Design the padding of a lift seat that carries a patient from sitting to standing. The seat turns through 90° on the way up, so the pad is first sat on and then presses against the buttocks.

It is glued to a flat plywood board, 198 × 318 mm with 29 mm corner radii. Four nut flanges stand 1.3 mm proud of the board's top, at ±55 mm across and ±95 mm along from its centre, and the user must not feel them. A 1 mm vinyl cover is stretched over the pad and down the board's edges.

The user weighs up to 90 kg. The lowered seat has to stay low, so the padding may add no more than 35 mm above the board. 200 a year, used indoors and wiped clean.

With 900 N spread over the whole pad, the pressure is 900 / (198 × 318) = 14 kPa. That is a lot for foam: common seat foam carries about 4 kPa at 40% compression, so it would be crushed by well over half and the nuts might be felt. The pad needs a firm grade. In use the user slides and tilts, so the edges matter as much as the middle.

I mould the pad in foam as a single block. Moulding gives the rounded top edge directly; a block cut from slab would have to be trimmed by hand.

- The outline follows the board, 198 × 318 mm with 29 mm corners, so the cover runs down one smooth wall.
- It is 29 mm thick. That covers the 1.3 mm nut flanges and, with the cover on top, leaves 5 mm of the height allowed.
- The top edge has a 10 mm radius all round. A square edge would press into the thighs as the seat turns, and the vinyl would crease over it.
- The underside is flat for the glue. The foam gives way over the nuts, so the mould needs no pockets.

The foam's grade is to be settled by a sitting test.

CAD program (build123d, mm):

```python
"""Seat foam. z = 0 is the underside of the 9 mm board, so the foam starts at z = 9, on the board's top."""

from math import radians, sin, tan
from build123d import *

SEAT_PAD = (200, 320, 39, 30)
BOARD_T, VINYL_T, PAD_EDGE = 9, 1, 11
PLAN = Plane.XY


def rounded_line(points, radii, closed=False):
    """A line through the points, each corner rounded by its radius."""
    points, runs, edges = [Vector(p) for p in points], [], []
    for i, (p, r) in enumerate(zip(points, radii)):
        if not r:
            runs.append((p, None, p))
            continue
        back, on = (points[i - 1] - p).normalized(), (points[(i + 1) % len(points)] - p).normalized()
        half = radians(back.get_angle(on)) / 2
        runs.append((p + back * (r / tan(half)), p + (back + on).normalized() * (r / sin(half) - r), p + on * (r / tan(half))))
    for i, (start, middle, end) in enumerate(runs):
        if middle is not None:
            edges.append(Edge.make_three_point_arc(start, middle, end))
        onward = runs[(i + 1) % len(runs)][0]
        if (closed or i < len(runs) - 1) and (onward - end).length > 1e-6:
            edges.append(Edge.make_line(end, onward))
    return Wire(edges)


def outline(*corners):
    """A face inside corners (u, v) or (u, v, radius)."""
    return Face(rounded_line([c[:2] for c in corners], [c[2] if len(c) > 2 else 0 for c in corners], closed=True))


def oblong(u0, u1, v0, v1, r=0):
    return outline((u0, v0, r), (u1, v0, r), (u1, v1, r), (u0, v1, r))


def centred(width, height, r=0):
    return oblong(-width / 2, width / 2, -height / 2, height / 2, r)


def pad_block(pad, inset, bottom, mode=Mode.ADD):
    w, length, h, r = pad
    block = Solid.extrude(PLAN.offset(bottom) * centred(w - 2 * inset, length - 2 * inset, r - inset), (0, 0, h - inset - bottom))
    add(block.fillet(PAD_EDGE - inset, block.edges().group_by(Axis.Z)[-1]), mode=mode)


pad = SEAT_PAD

with BuildPart() as piece:
    pad_block(pad, VINYL_T, BOARD_T)

result = piece.part
```
